The circuit board of a beginner's robot kit carries these leaded parts, soldered by hand. Datum: the centre of the cell holder, x to the rear; angles are from the rear.

- Cell holder, 22.8 mm across: flat pins 0.8 × 0.2 mm at x = −11.6 and 8.4.
- Four resistors underneath, along y: leads 10.16 mm apart, centred at x = −4.7 and 5.3, y = ±6.7.
- Two transistors: three leads at 1.27 mm pitch, 15.1 mm out at ±36°.
- Two light sensors: leads at 2.54 mm pitch, 14.4 mm out at ±135°.
- Switch: three pins at 2.5 mm pitch, x = 14.2.
- Four motor leads on 3.2 mm surface lands at x = ±2.2, y = ±14.6.

Round leads are 0.5 mm. A foam disc 28 mm across supports the board. A finger presses the cell with 15 N. Keep within 40 mm across. 10,000 a year, supplied in panels.

Beginners need holes that leads drop into and a plate that doesn't flex under the iron, so this is 1.6 mm FR4, drilled and routed.

The motor lands set the diameter. Their outer edges lie 16.4 mm from the centre, and a 34 mm disc leaves 0.6 mm beyond them.

Resistors, sensors and switch get 0.9 mm holes, which give a 0.5 mm lead 0.4 mm of play. The transistor leads are only 1.27 mm apart, so their holes are 0.75 mm to leave room for separate lands. The holder's 0.8 mm pins get 1.0 mm holes.

At the front a flat stub, 9.5 mm wide, ends 17.2 mm from the centre. There the board is held in its panel and broken out. The corners where the stub meets the round edge have a 1 mm radius.

The model, in build123d:

```python
"""Board."""

from build123d import *

BOARD_D = 34
BOARD_T = 1.6
STUB_W, STUB_X, STUB_R = 9.5, -17.2, 1  # the stub at the front, where it broke from its panel
LEAD_HOLE = 0.9
SMALL_HOLE = 0.75
PIN_HOLE = 1.0
PLUS_X = -11.6
PIN_PITCH = 20
MINUS_X = PLUS_X + PIN_PITCH
RESISTOR_PITCH = 10.16
RESISTOR_X = (-4.7, 5.3)
RESISTOR_Y = 6.7
TO92_PITCH = 1.27
TRANSISTOR_R = 15.1
TRANSISTOR_ANGLE = 36
SWITCH_X = 14.2
SWITCH_PITCH = 2.5
SENSOR_PITCH = 2.54
SENSOR_R = 14.4
SENSOR_ANGLE = 135


def row(pitch, count):
    return [(k - (count - 1) / 2) * pitch for k in range(count)]


SIDES = (-1, 1)
RESISTORS = [Pos(x, side * RESISTOR_Y) for x in RESISTOR_X for side in SIDES]
RESISTOR_HOLES = [at * Rot(0, 0, turn) * Pos(0, RESISTOR_PITCH / 2) for at in RESISTORS for turn in (0, 180)]
TRANSISTOR_HOLES = [Rot(0, 0, side * TRANSISTOR_ANGLE) * Pos(TRANSISTOR_R, y) for side in SIDES for y in row(TO92_PITCH, 3)]
SENSOR_HOLES = [Rot(0, 0, side * SENSOR_ANGLE) * Pos(SENSOR_R, y) for side in SIDES for y in row(SENSOR_PITCH, 2)]
SWITCH_HOLES = [Pos(SWITCH_X, y) for y in row(SWITCH_PITCH, 3)]
HOLDER_HOLES = [Pos(PLUS_X, 0), Pos(MINUS_X, 0)]

with BuildPart() as board:
    with BuildSketch() as plan:
        Circle(BOARD_D / 2)
        Rectangle(-STUB_X, STUB_W, align=(Align.MAX, Align.CENTER))
        fillet(plan.vertices().group_by(Axis.X)[1], STUB_R)
    extrude(amount=BOARD_T)
    with Locations(*RESISTOR_HOLES, *SENSOR_HOLES, *SWITCH_HOLES):
        Hole(LEAD_HOLE / 2)
    with Locations(*TRANSISTOR_HOLES):
        Hole(SMALL_HOLE / 2)
    with Locations(*HOLDER_HOLES):
        Hole(PIN_HOLE / 2)

result = board.part
```
